The landing gear of a spraying drone is built from round tube, 20 mm outside. This part joins the end of one tube to the side of another that runs through.

- The two axes meet at one point, 5° off square. The joint occurs in left and right hands.
- The through tube has no holes at the joint and must be gripped anywhere along its length.
- The ending tube has a 4.5 mm cross hole 10 mm from its end, square to the plane of both axes.
- At the feet, a hard landing pushes with 265 N, at 27.5° to the ending tube. Elsewhere the ending tube is pulled with up to 135 N.
- Mud, spray liquid and sun.
- It must come off for repair with hand tools.
- 3,600 a year.

At 3,600 a year a mould pays, and glass-filled nylon gives a stiff joint that needs no welding. The part is symmetrical about the plane of both axes, so turned over it serves the other hand.

The ending tube sits 20 mm deep in a branch and stops against a shoulder 20 mm from the through tube's axis. A 2 mm slit runs along the branch and opens the run on that side. One M4 bolt, 15 mm from the axis, passes between the two tubes and pinches the run. A second, at 30 mm, goes through the ending tube's hole. Under 135 N it presses on the branch walls, 3.95 mm thick at the bolt, with 135 / (2 x 4 x 3.95) = 4 MPa. Flat bosses, 28 mm over both faces, seat head and nut.

Socket and slit lie along the branch, so one core can form both. The run's seat is finished to 20.1 mm in a jig.

CAD program (OpenSCAD, mm):

```openscad
// Tee. The branch lies along x. One bolt pinches the tube in the run; the other goes through the tube in the branch.

$fn = 96;

eps = 0.01;

CLEAR_4 = 4.5;
LEG_D = 20;
LEG_SEAT = 20.1;
TEE_SKEW = 5;
TEE_D = 26;
TEE_RUN = 34;
TEE_BRANCH = 40;
TEE_STOP = 20;
TEE_PINCH = 15;
TEE_BOLT = 30;
TEE_PAD = 14;
TEE_SLIT = 2;

module along_run(d, length) {
    rotate([0, 0, -TEE_SKEW])
        rotate([90, 0, 0])
            cylinder(d = d, h = length, center = true);
}

module along_branch(d, start, end) {
    translate([start, 0, 0])
        rotate([0, 90, 0])
            cylinder(d = d, h = end - start);
}

module holes(xs, d, z0, z1) {
    for (x = xs)
        translate([x, 0, z0])
            cylinder(d = d, h = z1 - z0);
}

module tee_outside() {
    along_run(TEE_D, TEE_RUN);
    along_branch(TEE_D - 0.4, 0, TEE_BRANCH);
    for (x = [TEE_PINCH, TEE_BOLT], turn = [0, 180])
        translate([x, 0, 0])
            rotate([turn, 0, 0])
                cylinder(r1 = 5.5, r2 = 5, h = TEE_PAD);
}

// The branch's socket, cored on toward the run, and the slit.
module tee_branch_room() {
    difference() {
        along_branch(LEG_D - 2, 0, TEE_STOP + eps);
        along_run(TEE_D - 1.2, 2 * TEE_RUN);
    }
    along_branch(LEG_SEAT, TEE_STOP, TEE_BRANCH + eps);
    translate([TEE_BRANCH / 2 + 2, 0, 0])
        cube([TEE_BRANCH, 2 * TEE_RUN, TEE_SLIT], center = true);
}

difference() {
    tee_outside();
    along_run(LEG_SEAT, 2 * TEE_RUN);
    tee_branch_room();
    holes([TEE_PINCH, TEE_BOLT], CLEAR_4, -TEE_PAD - eps, TEE_PAD + eps);
}
```
